Solvent spilled on top of the stack may run down its back, where the sampler's electronics box sits. The box slides in from behind, and its roof ends in an upright steel edge. The gap between that edge and the housing in front must be closed.

Heights are from the roof's upper face. The upright edge is 12 mm high and 357.4 wide, with a flat front face from 1.2 mm up. The housing's plastic rear wall is 326 wide and reaches from -2.8 to 17 mm. It stands 1.8 mm in front of the edge at its bottom and leans away by 1°. A lid lies just under -2.8.

The box is pushed home by hand and screwed at its sides, so closing force should stay near 100 N. The joint is opened only for service. One per stack, 3,000 a year.

The gap varies with the lean and with how two sheet-metal boxes line up, so something soft has to fill it. A strip of self-adhesive closed-cell foam does, and doesn't soak up solvent like an open foam.

It is 3 mm thick. Flat steel backs it only from 1.2 to 12 mm, and there the wall squeezes it to about 1.9 mm at the bottom and 2.1 at the top, or 38 to 31 %. A soft grade at 0.02 N/mm² then pushes back with about 326 x 10.8 x 0.02 = 70 N. Even if its whole height were backed, it would be no more than 326 x 15.5 x 0.02 = 100 N.

The strip is 15.5 mm high, from 2.5 below the roof's face to 13 above it. It stands 1 mm higher than the steel edge, so a film running down meets foam and not the joint behind it. It is as long as the steel edge, and is a plain rectangle with 1 mm corners.

The model, in FreeCAD:

```python
"""Box gasket. It stands higher than the upstand that it is stuck to, and sheds what runs down the stack's back.

x runs forward from the foot of the housing's rear wall, z up; the roof's upper face lies at z = 307 (REAR_TOP). The strip is drawn unsqueezed.
"""

import FreeCAD as App
import Part
from FreeCAD import Vector

SHEET = 1.2
CASE_HALF = 180
INNER = CASE_HALF - SHEET
REAR_TOP = 307
UPSTAND, GASKET_X, GASKET_T = 12, -1.8, 3  # the box's roof turns up and presses the strip on the housing's rear wall, so a spill runs off behind

FIT = INNER - 0.1  # half width of what slides into a case
start = GASKET_X
thickness = GASKET_T

foam = Part.makeBox(thickness, 2 * FIT, UPSTAND + 3.5, Vector(start, -FIT, REAR_TOP - 2.5))
foam = foam.makeFillet(1, [e for e in foam.Edges if abs(e.BoundBox.XLength - thickness) < 0.01])

result = foam
Part.show(result)
```
